A wagon wheel turns on two 6001 bearings (12 × 28 × 8 mm) on a fixed 12 mm axle. Their outer rings sit in the hub against shoulders 29.6 mm apart, and the hub's bore between them is 24 mm. An M10 nut, tightened to about 20 N m, clamps the inner rings along the axle. This part keeps the inner rings apart so that the nut can't load the balls. Ten a year, in a dry, closed hub.

The length does the work. At 30 mm the sleeve is 0.4 mm longer than the distance between the hub's shoulders. The nut clamps inner ring, sleeve and inner ring into one solid stack, while the outer rings keep 0.4 mm of end room. A sleeve shorter than 29.6 mm would let the nut squeeze the balls.

The outside is 17 mm, so the sleeve bears on the inner rings only and stays 3.5 mm clear of the turning hub. The 12.2 mm bore slides over the axle.

A torque of 20 N m on an M10 thread gives about 20 / (0.2 × 0.010) = 10 kN. The end faces, 94 mm² inside their chamfers, then carry 106 MPa, which 6061-T6 bears easily. It also turns quickly and needs no coating here.

The piece is turned, drilled and parted off from bar. Chamfers of 0.3 mm on the outer edges keep burrs off the bearing faces.

The model, in CadQuery:

```python
"""Drive sleeve."""

import cadquery as cq

WHEEL_X = 271
DRIVE_HUB = (-21, 27)
B6001 = (12, 28, 8)
CASE_X = 194
WHEEL_AT = WHEEL_X - CASE_X

AXLE_SEAT = (WHEEL_AT + DRIVE_HUB[0] + 2, WHEEL_AT + DRIVE_HUB[1])


def sleeve(outside, bore, length):
    return (
        cq.Workplane("XY")
        .circle(outside / 2)
        .extrude(length)
        .edges("%CIRCLE")
        .chamfer(0.3)
        .faces(">Z")
        .workplane()
        .hole(bore)
    )


result = sleeve(17, 12.2, AXLE_SEAT[1] - AXLE_SEAT[0] - 2 * B6001[2])
```
